This shaft carries drive from a motor behind a robot's elbow to a mitre gear in its wrist, inside a rotating tube. It runs at up to 5,200 rpm and must take the motor brake's 2 N m.

Measure from the front face of the front ball bearing. That bearing has an 8 mm bore and is 6 mm wide; its cap leaves 4 mm free ahead of it. The mitre gear has an 8 mm bore, with a 3 mm key and an M4 set screw at 58.5 mm, the screw a quarter turn from the key. It slides on from the rear. A seal's lip runs on the shaft at 76–79 mm, and caged needles run directly on it at 82–94, 192–204 and 535–547 mm. A coupling with an 8 mm bore starts at 836 mm, with its key and screw at 841 mm. The motor's shaft begins at 847 mm. Grease and oil surround it; 400 a year.

Needles running on the surface decide the material: shafting sold with a hardened skin, then ground to size. Stock 8 mm shafting won't do: it comes ground to h6, 8.000 mm at most, and the ball bearing's seat needs 8.01 mm. Order it hardened, with about 0.2 mm left to grind off. The rod is 847.5 mm long: it stands 1 mm out of the front bearing and stops 0.5 mm short of the motor's shaft.

Three ground sizes do three jobs. The first 7 mm is 8.01 mm, to press into the ball bearing. The long middle is 7.99 mm, so that gear and needles pass. The coupling end is 7.98 mm.

Each hub gets a key seat 8 × 3 × 1.8 mm and, a quarter turn away, a 0.4 mm flat for its set screw. Beside a key seat a 6.2 mm circle of metal remains: 16 × 2,000 / (π × 6.2³) = 43 MPa at 2 N m. That is twist alone. The gear's teeth, 20 of module 1.5, meet their mate 12.9 mm off the axis and 50 mm from the datum, and push sideways with 2,000 / 12.9 = 155 N. Between the ball bearing at 3 mm and the needles at 88 mm, this bends the key seat's front end, at 54.5 mm, with 155 × 47 / 85 × 33.5 = 2,870 N mm, or 32 × 2,870 / (π × 6.2³) = 123 MPa. Together they make √(123² + 3 × 43²) = 144 MPa, well below the yield of the steel's core, which is above 300 MPa. As the shaft turns, the bending reverses at every turn, so fatigue counts too. The key seat's end raises the bending stress of the full 8 mm section about 2.5 times: 2.5 × 32 × 2,870 / (π × 8³) = 143 MPa, where the core, with a tensile strength of about 600 MPa, lasts at some 250 MPa.

The longest span between needles is 343 mm. On rigid supports it would whirl near 8,300 rpm; the flexible tube lowers that, so the margin over 5,200 rpm must be tested.

The model, in build123d:

```python
"""A6 shaft. z runs rearward, toward the motor; the front face of the front ball bearing lies at z = -797."""

from dataclasses import dataclass, replace
from types import SimpleNamespace as Sizes
from build123d import *

FOREARM_L = 670
HERE = Location()
TO_X, TO_Y = Rot(0, 90, 0), Rot(-90, 0, 0)  # these turn z toward +x and +y
TO_NY = Rot(90, 0, 0)  # and this toward -y
LEAD_IN = 0.5
RING_PRESS = 0.01
CLOSE, EASE = 0.01, 0.02  # off the diameter of the long middle; off that of the coupling end
CUT = Mode.SUBTRACT


def up(z):
    return Pos(0, 0, z)


def outline(corners):
    """A sketch through corners (x, y) or (x, y, radius)."""
    with BuildSketch() as sketch:
        with BuildLine():
            Polyline(*[c[:2] for c in corners], close=True)
        make_face()
        for x, y, r in (c for c in corners if len(c) == 3):
            fillet(sketch.vertices().sort_by_distance((x, y, 0))[0], r)
    return sketch.sketch


def oblong(w, h, r):
    with BuildSketch() as sketch:
        if 2 * r >= min(w, h):
            SlotOverall(max(w, h), min(w, h), rotation=90 * (h > w))
        else:
            RectangleRounded(w, h, r)
    return sketch.sketch


def prism(sketch, z0, z1, at=HERE, mode=Mode.ADD):
    extrude(sketch.moved(at * up(z0)), z1 - z0, dir=at.z_axis.direction, mode=mode)


def turned(profile, at=HERE, mode=Mode.ADD):
    """Revolves corners (diameter, z) or (diameter, z, radius) about z."""
    revolve(outline([(d / 2, *rest) for d, *rest in profile]).moved(at * TO_NY), at.z_axis, mode=mode)


@dataclass
class Feature:
    at: Location  # z points out of the metal, toward the tool

    def on(self, frame):
        return replace(self, at=frame * self.at)


@dataclass
class Flat(Feature):
    """A face, pocket or slot with its floor at z = 0."""

    w: float
    h: float
    r: float
    high: float

    def cut(self):
        prism(oblong(self.w, self.h, self.r), 0, self.high, self.at, CUT)


def machined(*features):
    for feature in features:
        feature.cut()


def shaft_flat(z, d):
    return Flat(up(z) * TO_Y * up(d / 2 - FLAT_DEPTH), 20, 7, 3.5, 2)


def key_seat(z, d):
    return Flat(up(z) * TO_X * up(d / 2 - KEY_DEPTH), KEY_L, KEY_W, KEY_W / 2, KEY_DEPTH + 0.5)


FLAT_DEPTH = 0.4
KEY_W, KEY_L, KEY_DEPTH = 3, 8, 1.8  # DIN 6885 A; the brake's 2 N m presses on the key's sides with 67 MPa
NEEDLE = (8, 12, 12)
SMALL_MITRE = Sizes(name="A6 mitre gear", teeth=20, face=6, bore=10, hub=20, back=26, collar=15, screw=4, screw_z=21.5, recess=0)  # only screw_z is used here; the gear on this shaft is bored 8
ARM_REAR = -90
A6_ROD = NEEDLE[0]
A6_END = 49.5
A6_SCREW_Z = 44
COUPLING_Z = 39
CENTRE_Z = ARM_REAR - FOREARM_L
NOSE_BEARING_X = 31


def lathe_piece(profile, *features):
    with BuildPart() as piece:
        turned(profile)
        machined(*features)
    return piece.part


def shaft_sizes(d, bore, z0, z1, steps, screws, keys=None, bores=()):
    """A ground shaft or tube with a key seat and a flat for each hub. It is eased below d, except at its steps: (diameter, from, to)."""
    lands, z = [], z0
    for land in (*steps, (d - EASE, steps[-1][2], z1)):
        lands += [(d - EASE, z, land[1])] * (land[1] > z) + [land]
        z = land[2]
    outside = []
    for size, a, b in lands:
        collar = size > d + 1  # this shaft has none
        outside += [(size - 1, a), (size, a + 1), (size, b - 1), (size - 1, b)] if collar else [(size, max(a, z0 + LEAD_IN)), (size, min(b, z1 - LEAD_IN))]
    return Sizes(d=d, bore=bore, z=(z0, z1), flats=[shaft_flat(z, d) for z in screws], keys=[key_seat(z, d) for z in keys or screws], bores=bores,
                 ground=[land for land in lands if land[0] > d - 0.5], grooves=[land for land in lands if land[0] <= d - 0.5],
                 profile=[(bore, z0), (d - 2 * LEAD_IN, z0), *outside, (d - 2 * LEAD_IN, z1), (bore, z1)])


A6_NOSE = CENTRE_Z - NOSE_BEARING_X - 7
A6_SHAFT = shaft_sizes(A6_ROD, 0, A6_NOSE, A6_END, [(A6_ROD + RING_PRESS, A6_NOSE, A6_NOSE + 7), (A6_ROD - CLOSE, A6_NOSE + 7, COUPLING_Z)], [CENTRE_Z + SMALL_MITRE.screw_z, A6_SCREW_Z])
s = A6_SHAFT

result = lathe_piece(s.profile, *s.bores, *s.flats, *s.keys)
```
